This side panel shields a moving chain on a machine 1,020 mm long and also sits behind a valve block. From the frame's front corner, at the foot of the 40 mm high top rail, M4 threads lie at height 18 mm every 81.7 mm from 20 to 1,000 mm, except at 837 mm, where the block covers the rail from 808 to 904 mm. The 0.6 kg block has its own M4 screws at 814 and 898 mm, same height, which go on into the rail. A front panel, 154 mm high and 3 mm thick, covers this part's front end and is joined to it; pin holders that must stay visible pass with their tops at 159.5 mm. One a year, indoors.

Nothing on this side leans out, so a plain rectangle of 1,020 x 154 mm does the job. Its height matches the front panel and stays 5.5 mm under the holders' tops. That shields the chain only from the side: a hand can still reach over the edge and be drawn in where the chain runs onto its wheels. No panel of this height can prevent that, so a clear, interlocked guard over the chain is asked of the designer of the machine's guards. Along this side it runs the full 1,020 mm, with its roof at least 180 mm up, and higher where the machine stands taller. The pins stand up to 6.5 mm out of their holders, to 166 mm, so that leaves 14 mm over them. Its side comes down outside the panel to 134 mm, a lap of 20 mm, with a gap of at most 4 mm and close notches for the valve block's air tubes. The frame carries it, and the panel's top edge stays straight and free of holes to suit. Until that guard is fitted and its interlock stops the chain, the machine must not run.

The fourteen holes are all 4.5 mm and lie in one row, 18 mm up. Twelve fix the panel. The other two let the valve block's screws pass into the rail, so the panel is only clamped between them and never carries the block. A fixing screw at 837 mm would lie under the block, and that place is left out.

At 3 mm the sheet matches its neighbour's thickness for the corner weld. S235 is cut by laser in one pass, with no bending, and gets its powder coat once the panels are welded together.

The model, in CadQuery:

```python
"""Left rim."""

import cadquery as cq

BOTH = (-1, 1)
CLEARANCE = {3: 3.4, 4: 4.5, 5: 5.5, 6: 6.6, 8: 9.0, 12: 13.5}
LENGTH = 1020
TUBE = 40
HALF = TUBE / 2
FRAME_Z, LEG = 150, 780
SILL_Z = FRAME_Z + TUBE
RAIL_Z = SILL_Z + LEG
RIM_T = 3
RIM_H = 154
RIM_SCREW_Z = RAIL_Z + 18
SIDE_SCREWS = [HALF + (LENGTH - TUBE) * k / 12 for k in range(13)]
LEFT_SCREWS = SIDE_SCREWS[:10] + SIDE_SCREWS[11:]
VALVE_PITCH = 12
MANIFOLD_END = 12
LOADER_VALVES = 6
LOADER_VALVES_AT = cq.Vector(-RIM_T, 856, RIM_SCREW_Z)


def manifold_length(valves):
    return valves * VALVE_PITCH + 2 * MANIFOLD_END


def manifold_screws(valves):
    return [side * (manifold_length(valves) - MANIFOLD_END) / 2 for side in BOTH]


LEFT_HOLES = LEFT_SCREWS + [LOADER_VALVES_AT.y + y for y in manifold_screws(LOADER_VALVES)]

result = (
    cq.Workplane("XY")
    .box(LENGTH, RIM_H, RIM_T, centered=False)
    .faces(">Z")
    .workplane(origin=(0, 0, 0))
    .pushPoints([(y, RIM_SCREW_Z - RAIL_Z) for y in LEFT_HOLES])
    .hole(CLEARANCE[4])
)
```
